We need the driving pulley of a robot's wrist belt. The belt is an HTD 5M, 9 mm wide and 800 long. The driven pulley has 26 teeth and stands 347.5 mm away, and the motor should turn about 1.6 times as fast as it.

Heights are from the motor shaft's shoulder, which is 12 mm across. The shaft is 8 mm, ends at 11 and has an M3 thread in its end. Its key is 3 mm wide, runs from 1 to 10, and its top lies 5.2 mm from the axis. The belt lies between 2.5 and 11.5. A 30 mm steel disc under the end screw guards the belt's outer edge. The motor's plate lies 1 mm below the shoulder, and a lid 20 mm above it.

Peak torque is 0.96 N m, top speed 5,700 rpm, with many reversals. Yearly need: 1,500.

Sixteen teeth against 26 give 1.625, and with the 347.5 mm centres they fit the 800 mm belt. The toothed part is then 24.3 mm across.

The motor reverses constantly, so I want little inertia: 6061 aluminium. At 0.96 N m the belt pulls 0.96 / 0.0127 = 75 N, and the key presses on its slot with about 20 MPa, both mild for this alloy.

The pulley is turned with one flange, 30 mm across and 2 thick, at the motor's side. The other side stays open, so that the grooves can be milled in from there and the belt slipped on; the steel disc closes it. The teeth are 10 mm long for the 9 mm belt. Sharp outer edges on the grooves would cut into the roots of the belt's teeth, which are rounded by about 0.4 mm. So both edges of each groove are rounded to 0.4 mm over their whole length; the cutter that mills the grooves can do it. The whole is 12 mm long, 1 mm more than the shaft, so the end screw clamps the pulley against the shoulder. The keyway is broached through, with 0.04 mm play.

CAD program (CadQuery, mm):

```python
"""Motor pulley."""

import math
import cadquery as cq

KEY = (3, 5.4)  # DIN 6885: width, hub's keyway from the axis
SHAFT = 8
BELT_PITCH = 5
PULLEY_TEETH = 16
PULLEY_HIGH = 12
PULLEY_KEY_PLAY = 0.04
GROOVE_D, GROOVE_DEEP = 3.2, 2.2
GROOVE_ROUND = 0.4  # of the grooves' outer edges, to suit the roots of the belt's teeth

pulley_diameter = PULLEY_TEETH * BELT_PITCH / math.pi - 1.14
root = pulley_diameter / 2 - GROOVE_DEEP

groove = (
    cq.Workplane("XY", origin=(root + 4, 0, 2))
    .rect(8, GROOVE_D)
    .extrude(PULLEY_HIGH)
    .edges("|Z")
    .fillet(GROOVE_D / 2 - 0.05)
)
width, top = KEY
keyway = cq.Workplane("XY").box(top, width + PULLEY_KEY_PLAY, PULLEY_HIGH, centered=(False, True, False))

pulley = (
    cq.Workplane("XY")
    .circle((round(pulley_diameter) + 6) / 2)
    .extrude(2)
    .union(cq.Workplane("XY").circle(pulley_diameter / 2).extrude(PULLEY_HIGH))
    .cut(cq.Workplane("XY").circle(SHAFT / 2).extrude(PULLEY_HIGH))
    .cut(keyway)
)
for k in range(PULLEY_TEETH):
    pulley = pulley.cut(groove.rotate((0, 0, 0), (0, 0, 1), 360 * k / PULLEY_TEETH))

result = (
    pulley.edges("|Z")
    .filter(lambda e: abs(math.hypot(e.Center().x, e.Center().y) - pulley_diameter / 2) < 0.01)
    .fillet(GROOVE_ROUND)
)
```
